A floor-standing router of about 450 kg rolls on four levelling casters and then stands on their pads. This part joins one caster to the frame.

- Above it: the flat underside of a 60 mm square steel tube with 5 mm walls and 6 mm outer corner radii. The caster's axis lies on the tube's centreline.
- Below it: the caster's top plate, 73 x 73 and 4 mm thick, with four 6.6 mm holes on a 58 mm square. Its M6 x 10 screws enter from below.
- Load standing: 1.7 kN, centred.
- Load rolling: 1.4 kN, 52 mm to one side of the axis, in any direction.
- The caster must be replaceable with a hex key; no nut can be reached from above.
- Indoor workshop, wood dust.
- 1,200 a year.

The caster's holes lie 29 mm to each side of the tube's centreline, right under its side walls, so neither nuts nor through bolts fit. A separate plate with its own threads solves that. It is laser cut from S235, which welds to the tube.

It is 76 mm square, so it covers the 73 mm caster and stands 8 mm out on each side of the tube as a ledge for the weld. The threads open on this ledge, right at the tube's sides, so a weld along its whole length would run into them. Weld only 40 mm on each side, midway between the holes; with a 3 mm throat, the rolling load puts about 46 MPa in these two welds. The corners have a 6 mm radius.

The thickness is 8 mm. An M6 x 10 screw passes 4 mm of caster plate and has 6 mm left for thread, so its end stays 2 mm short of the tube. The four M6 threads go right through.

Rolling gives 73 N m (1.4 kN x 52 mm). The worst direction is toward a corner, where one screw takes it across the 82 mm diagonal: about 890 N, or 44 MPa in an M6, without counting the weight that presses the joint together.

The part in CadQuery (millimetres):

```python
"""Caster plate."""

import cadquery as cq

CASTER_PLATE = 76
CASTER_PITCH = 58
CASTER_PLATE_T = 8

plate = (
    cq.Workplane("XY")
    .box(CASTER_PLATE, CASTER_PLATE, CASTER_PLATE_T, centered=(True, True, False))
    .edges("|Z")
    .fillet(6)
    .faces(">Z")
    .workplane(origin=(0, 0, CASTER_PLATE_T))
    .rarray(CASTER_PITCH, CASTER_PITCH, 2, 2)
    .hole(6)  # M6
)

result = plate
```
